We need the driven wheel of a dosing pump's single gear stage, 60,000 a year. It is fixed on a 2.98 mm steel spindle that has a straight knurl, 3.2 mm over the crests. Measure from the front face of the rear bush: the knurl runs from 0.2 to 4.2 mm, and the front bush begins at 10.5 mm. Both bushes are 6 mm outside and 3 mm bore, and nothing else holds the spindle endwise. The brass pinion has 11 teeth, module 0.5, 20° pressure angle, a profile shift of +0.3, and spans 0 to 5 mm at a centre distance of 7.7 mm. It turns at 5200 rpm and the spindle should do about 3000. Torque at the spindle is 7 N mm running and 28 N mm in a stall. It may reach 100 °C for minutes at a time.

Nineteen teeth turn 5200 rpm into 3010. Acetal runs quietly on brass with no added grease, and stands 100 °C for minutes, though not for good. In a stall the tooth force is 28 / 4.75 = 5.9 N; over a 4 mm face that is about 10 MPa at the root.

The 3.08 mm bore slides over the plain spindle and is bitten by the knurl. Since the spindle has no shoulders, the gear also sets its end play: a 5.4 mm hub makes the piece 10 mm long in the 10.5 mm between the bushes. The hub's bore widens slightly toward its end, so only the toothed part grips.

All the teeth are moulded in one half of the tool, which keeps them true to each other. The gate sits on the rear face, outside the ring that runs on the bush.

The part in CadQuery (millimetres):

```python
"""Gear. z runs forward from its rear face, which sits 0.2 mm in front of the rear bush."""

from math import acos, cos, pi, radians, sin, tan
import cadquery as cq

DRAFT = 0.6
LEAN = tan(radians(DRAFT))
MODULE, BACKLASH = 0.5, 0.08
GEAR_TEETH = 19
GEAR_W = 4
GEAR_BORE = 3.08
HUB_D, HUB_L = 5.4, 10  # the gear's hub runs between the two bushes, and the spindle's ends are free


def turned(*points):
    """Revolves (r, z) about z."""
    return cq.Workplane("XZ").polyline(points).close().revolve(360, (0, 0, 0), (0, 1, 0))


def post(d, z0, z1):
    """A round post or core pin that narrows from z0 toward z1."""
    return turned((0, z0), (d / 2, z0), (d / 2 - abs(z1 - z0) * LEAN, z1), (0, z1))


def make_wheel(teeth, shift, width, bore):
    """A spur gear with 20 degree involute teeth."""
    alpha, pitch = radians(20), MODULE * teeth / 2
    base, root, tip = pitch * cos(alpha), pitch + MODULE * (shift - 1.25), pitch + MODULE * (shift + 1)
    half = (MODULE * (pi / 2 + 2 * shift * tan(alpha)) - BACKLASH) / (2 * pitch) + tan(alpha) - alpha

    def flank(r, side, turn):
        roll = acos(min(base / r, 1))
        angle = turn + side * (half - tan(roll) + roll)
        return r * cos(angle), r * sin(angle)

    # the flanks are involute above the base circle and radial below it
    radii = [base + (tip - base) * k / 4 for k in range(5)]
    step = 2 * pi / teeth
    outline = cq.Workplane("XY").moveTo(*flank(root, -1, 0))
    for k in range(teeth):
        turn = k * step
        middle = turn + step / 2
        outline = (
            outline.lineTo(*flank(base, -1, turn))
            .spline([flank(r, -1, turn) for r in radii[1:]], includeCurrent=True)
            .lineTo(*flank(tip, 1, turn))
            .spline([flank(r, 1, turn) for r in radii[-2::-1]], includeCurrent=True)
            .lineTo(*flank(root, 1, turn))
            .threePointArc((root * cos(middle), root * sin(middle)), flank(root, -1, turn + step))
        )
    wheel = outline.close().extrude(width)
    return wheel.cut(cq.Workplane("XY").circle(bore / 2).extrude(width))


hub = post(HUB_D, GEAR_W, HUB_L).cut(post(GEAR_BORE + 2 * (HUB_L - GEAR_W) * LEAN, HUB_L, GEAR_W))
gear = make_wheel(GEAR_TEETH, 0, GEAR_W, GEAR_BORE).union(hub)

result = gear
```
